A mobile robot charges by driving over two sprung pads. It needs a fixed contact above each pad that takes the current into the robot.

Heights are above the ground:
- Robot floor: ABS, 3 mm thick, underside at 20 mm, with a 6.2 mm hole.
- Bottom cover: underside at 9 mm, with a 15 mm hole round the same axis. The contact must reach slightly below it.
- Dock pad: 10 mm high when free, and sprung. It slides in from the side.
- Inside, a cable lug 8 mm across and 0.8 mm thick is held by an M4 × 10 screw. Its pressure must not depend on the plastic, which creeps.
- 29.2 V, 5 A for about three hours a day.
- Dust, floor cleaner and many thousand wipes of the pad.

4,000 a year.

Current, wear and a lasting joint at the lug decide this piece. I turn it from free-cutting brass, which conducts well and takes a thread. Nickel plating keeps the face from tarnishing. At this volume bar turning needs no special tooling.

The head is 14 mm across, 0.5 mm clear of the cover's hole all round. It is 12 mm high, so its face lies 8 mm above the ground. That is 1 mm below the cover and 2 mm into the pad's free height. The lower edge has a 2 mm chamfer, because the pad comes in from the side. The cover has by then pressed the pad down to 9 mm, which is just where a 1 mm chamfer would begin. That would leave nothing for tolerances: under a cover that sits 0.3 mm high, the pad would strike the upright side. The 2 mm chamfer begins at 10 mm, or at 9.8 mm while the contact hangs 0.2 mm low in the play that the spigot, described next, gives it. A 1.5 mm chamfer would then begin at 9.3 mm, only level with that pad. The face is still 10 mm across.

A 6 mm spigot, 3.2 mm long, passes through the floor and stands 0.2 mm proud of its upper side. The lug lies on brass, so that the current joint stays tight even if the ABS creeps. A spigot 3 mm long would not make sure of that: in a floor moulded 0.1 mm too thick the lug would land on the ABS first. This one still stands 0.1 mm proud there. The contact has a little play in the floor, but the pad presses its shoulder home.

The M4 thread is 10.5 mm deep. The screw enters by 10 - 0.8 = 9.2 mm, so it clamps before it reaches the thread's end.

The model, in FreeCAD:

```python
"""Charging contact: its spigot passes through the robot's floor, so that the lug is clamped on brass.

z = 0 is the floor's underside, 20 mm above the ground, and z points up.
"""

import FreeCAD as App
import Part
from FreeCAD import Vector

WALL = 3  # thickness of the robot's floor
CONTACT_D, CONTACT_H, CONTACT_SPIGOT, CONTACT_EDGES, CONTACT_THREAD, CONTACT_DRILL = 14, 12, 6, (0.3, 2), 10.5, 12
SPIGOT_END = WALL + 0.2  # stands proud, so that the lug lands on brass even if the floor is moulded thick


def turned(*profile):
    """A solid of revolution about z, from (radius, z) corners."""
    points = [Vector(x, 0, z) for x, z in profile]
    face = Part.Face(Part.makePolygon(points + points[:1]))
    return face.revolve(Vector(0, 0, 0), Vector(0, 0, 1), 360)


r, spigot, (seat, face) = CONTACT_D / 2, CONTACT_SPIGOT / 2, CONTACT_EDGES
contact = turned((0, -CONTACT_H), (r - face, -CONTACT_H), (r, face - CONTACT_H), (r, -seat), (r - seat, 0), (spigot, 0), (spigot, SPIGOT_END - seat), (spigot - seat, SPIGOT_END), (0, SPIGOT_END))
contact = contact.cut(Part.makeCylinder(4 / 2, CONTACT_THREAD, Vector(0, 0, SPIGOT_END), Vector(0, 0, -1)))
contact = contact.cut(turned((0, SPIGOT_END), (1.65, SPIGOT_END), (1.65, SPIGOT_END - CONTACT_DRILL), (0, SPIGOT_END - CONTACT_DRILL - 1)))

result = contact
Part.show(result)
```
